Fixed body of a positioning stage, 400 a year. Datum: centre of the underside, X along travel, Z up, mm. Customers' plates are tapped M1 on 19×12 or a 12 square. A bracket can be screwed on from below, with M1 screws at X 0 and 3.5, Y ±6, no deeper than 1.5. A 13.3×7 rail stands at Z 1.5, centred on (1.75, 4), M1.6 threads 4 either side. On the axis Y −2.5, Z 2.7 lie a 3.96 plug with a 4.6 head from X −11.1, a 2.96 seat (−6.2 to −5.1) and a 2.46 bush (9.3 to 10.8). A clip, legs 1.45 apart, bears at X 9.1, pushing the bush inward with 35 N. A 2×2 piezo stack, glued to the plug, goes in with it from −X; its leads stand upright during insertion. A clamp 3.7 wide sweeps X −4.9 to 8.5, down to Z 0.95. The table's underside is at Z 5.5; its stop (Y −0.5 to 0.3, above Z 3.8) must halt at X −4 and 9.1. The table's skirt hangs along the −Y edge, inside face at Y −6.7, down to Z 3.8, and a lug at its +X end (Y −5.8 to −4.6) reaches down to Z 2.3 and must pass the post. A 3.3×0.6 board lies at X −3.25 on the −Y edge, top at Z 1.5.

The plug, seat and bush must share one axis, so housing, cradle and post are one piece, milled from 6061 and anodised. Their bores of 4, 3 and 2.5 mm are reamed in line, and a 4.7 mm recess takes the plug's head. The underside's chamfer is only 0.1 mm, all round, which leaves a lip of 0.25 mm below the recess; a 0.3 mm chamfer would leave 0.05 mm, too thin to survive deburring. A 2 mm slot in the housing roof lets the leads pass as the plug slides in.

The post is 1.25 mm thick, to stand inside the 1.45 mm clip, and its inner face at X 9.1 is also one stop. The other is a step at X −4 in the spine, which runs along the rail's edge, locates it and stiffens the plate against the 35 N.

The plate is 1.5 mm thick and 22 x 15 mm, 1.5 mm beyond the corner screws. A trough 4 mm wide with its floor at Z 0.8 clears the clamp by 0.15 mm, and a ledge at Z 0.9 sinks the board flush. The rail screws are countersunk below the underside. Only three holes of the 12 mm square exist, because the rail covers the fourth.

The model, in CadQuery:

```python
"""Base."""

import cadquery as cq

LENGTH, WIDTH, HEIGHT = 22, 15, 7
PLATE, CORNER_R, BLEND_R, INSIDE_R = 1.5, 1, 0.2, 1.1
END, SIDE, CEILING = LENGTH / 2, WIDTH / 2, HEIGHT - PLATE
GAP = 0.3  # between base and carriage
M1 = 1
GRID = 6
INNER_X = 3.5
CORNER_X = 9.5
MOUNT_D, MOUNT_MOUTH, MOUTH_ANGLE = 1.2, 1.5, 118
MOUNT_HOLES = [(x, y) for x in (-CORNER_X, CORNER_X) for y in (-GRID, GRID)]
STACKING_HOLES = [(-GRID, GRID), (-GRID, -GRID), (GRID, -GRID)]  # onto a crosswise stage; the rail covers the fourth corner
FOOT_THREADS = [(x, y) for x in (0, INNER_X) for y in (-GRID, GRID)]  # for a bracket, from below
GUIDE_X = 1.75
GUIDE_Y = 4
RAIL_W = 7
HEAD_D = 3
HEAD_RIM = 0.3
SCREW_HOLE_D = 1.8
SINK_D = 3.1
SINK_DEPTH = 0.15
SINK_RIM = SINK_DEPTH + HEAD_RIM - (SINK_D - HEAD_D) / 2
RAIL_THREADS = [(-4, 0), (4, 0)]
FOOT_SCREWS = [(GUIDE_X + x, GUIDE_Y) for x, _ in RAIL_THREADS]
DRIVE_Y, DRIVE_Z = -2.5, 2.7
RECESS_D = 4.7
BORE_D = 4
RECESS_DEPTH = 0.5
CRADLE_D = 3
BUSH_D = 2.5
POST_X, POST_T = 9.1, 1.25
CLIP_W = 3.6
SKIRT_T = 0.8
SKIRT_FOOT = 3.8
STEP_X = -4
FOOT_CHAMFER, HOUSING_CHAMFER = 0.1, 0.15  # the foot's is small, to leave a lip below the plug's recess
HOUSING_BACK, HOUSING_Y, HOUSING_TOP = -7.5, (-6.5, 1.3), CEILING - GAP
NOSE_Y = -5.7
PORT_W, PORT_FLOOR = 2, 4
WALL_X, WALL_TOP = (-1.5, 4.8), SKIRT_FOOT - GAP
CRADLE_X, CRADLE_W, POST_TOP = (-5.85, -5.1), 4, 4.6
SPINE_END, SPINE_Y, SPINE_R = 7, (-0.3, GUIDE_Y - RAIL_W / 2), 0.8
TROUGH_END, TROUGH_W, TROUGH_FLOOR = 8.6, 4, 0.8
BOARD_T = 0.6
LEDGE_X, LEDGE_FLOOR = (CRADLE_X[1], WALL_X[0]), PLATE - BOARD_T


def patch(xs, ys, zs, radius=BLEND_R):
    """A block from xs[0] to xs[1], ys[0] to ys[1] and zs[0] to zs[1], with round upright corners."""
    block = cq.Workplane("XY", origin=(xs[0], ys[0], zs[0])).box(
        xs[1] - xs[0], ys[1] - ys[0], zs[1] - zs[0], centered=False
    )
    return block.edges("|Z").fillet(radius) if radius else block


def about(middle, size):
    return middle - size / 2, middle + size / 2


def profile(corners, top):
    """A polygon of (x, y, corner radius), from the plate up to top."""
    body = (
        cq.Workplane("XY", origin=(0, 0, PLATE))
        .polyline([(x, y) for x, y, _ in corners])
        .close()
        .extrude(top - PLATE)
    )
    for x, y, radius in corners:
        if radius:
            body = body.edges("|Z").edges(cq.selectors.NearestToPointSelector((x, y, PLATE))).fillet(radius)
    return body


def make_housing():
    zs = (PLATE, HOUSING_TOP)
    # room for the mounting screw's head
    room = (
        cq.Workplane("XY", origin=(-CORNER_X, -SIDE, PLATE))
        .slot2D(2 * (SIDE - GRID) + 2 * INSIDE_R, 2 * INSIDE_R, 90)
        .extrude(HOUSING_TOP - PLATE)
    )
    return (
        patch((-END, HOUSING_BACK), HOUSING_Y, zs, 0)
        .cut(room)
        .cut(patch((-END, -CORNER_X), (-SIDE, NOSE_Y), zs, 0))
        .edges("|Z")
        .filter(lambda e: round(e.Center().y, 3) in (NOSE_Y, *HOUSING_Y))
        .fillet(BLEND_R)
        .faces(">Z")
        .edges()
        .chamfer(HOUSING_CHAMFER)
    )


def frame(end, top):
    """Cradle, and the spine from the housing as far as end."""
    (front, back), (near, far), side = CRADLE_X, SPINE_Y, DRIVE_Y - CRADLE_W / 2
    root = near - 2 * SPINE_R
    return profile(
        [
            (-CORNER_X, root, 0),
            (HOUSING_BACK, root, 0),
            (HOUSING_BACK, near, SPINE_R),
            (front, near, SPINE_R),
            (front, side, BLEND_R),
            (back, side, BLEND_R),
            (back, near, SPINE_R),
            (end, near, BLEND_R),
            (end, far, BLEND_R),
            (front, far, SPINE_R),
            (HOUSING_BACK, HOUSING_Y[1], BLEND_R),
            (-CORNER_X, HOUSING_Y[1], 0),
        ],
        top,
    )


def screw_seat():
    """The sunk countersink of a guide screw, from a face at z = 0 up through the plate."""
    return (
        cq.Workplane("XZ")
        .polyline([
            (0, 0),
            (0, PLATE),
            (SCREW_HOLE_D / 2, PLATE),
            (SCREW_HOLE_D / 2, SINK_RIM + (SINK_D - SCREW_HOLE_D) / 2),
            (SINK_D / 2, SINK_RIM),
            (SINK_D / 2, 0),
        ])
        .close()
        .revolve(360, (0, 0, 0), (0, 1, 0))
    )


post = (
    patch((POST_X, POST_X + POST_T), (DRIVE_Y - CLIP_W / 2, HOUSING_Y[1]), (PLATE, POST_TOP))
    .faces(">Z")
    .edges()
    .chamfer(HOUSING_CHAMFER)
)
wall = patch(WALL_X, (-SIDE, SKIRT_T - SIDE), (PLATE, WALL_TOP))
trough = patch((CRADLE_X[1], TROUGH_END), about(DRIVE_Y, TROUGH_W), (TROUGH_FLOOR, PLATE), SPINE_R)
ledge = patch(LEDGE_X, (-SIDE - 2 * INSIDE_R, DRIVE_Y), (LEDGE_FLOOR, PLATE), INSIDE_R)

base = (
    patch((-END, END), (-SIDE, SIDE), (0, PLATE), CORNER_R)
    .faces("<Z")
    .edges()
    .chamfer(FOOT_CHAMFER)
    .union(make_housing())
    .union(frame(STEP_X, POST_TOP))
    .union(post)
    .union(frame(SPINE_END, WALL_TOP))
    .union(wall)
    .cut(trough)
    .cut(ledge)
)

# the bores for plug, seat and bush, in line
drive = cq.Workplane("YZ", origin=(-END, DRIVE_Y, DRIVE_Z))
bores = (
    drive.circle(RECESS_D / 2).extrude(RECESS_DEPTH)
    .union(drive.circle(BORE_D / 2).extrude(END + HOUSING_BACK + SPINE_R))
    .union(drive.circle(CRADLE_D / 2).extrude(END))
    .union(drive.circle(BUSH_D / 2).extrude(LENGTH))
)
# the port passes the stack's leads, and takes the plug's glue
port = patch((-LENGTH, HOUSING_BACK), about(DRIVE_Y, PORT_W), (PORT_FLOOR, HEIGHT), 0)
base = base.cut(port).cut(bores)

base = (
    base.copyWorkplane(cq.Workplane("XY", origin=(0, 0, PLATE)))
    .pushPoints(MOUNT_HOLES + STACKING_HOLES)
    .cskHole(MOUNT_D, MOUNT_MOUTH, MOUTH_ANGLE)
    .pushPoints(FOOT_THREADS)
    .hole(M1)
)
for x, y in FOOT_SCREWS:
    base = base.cut(screw_seat().translate((x, y, 0)))

result = base
```
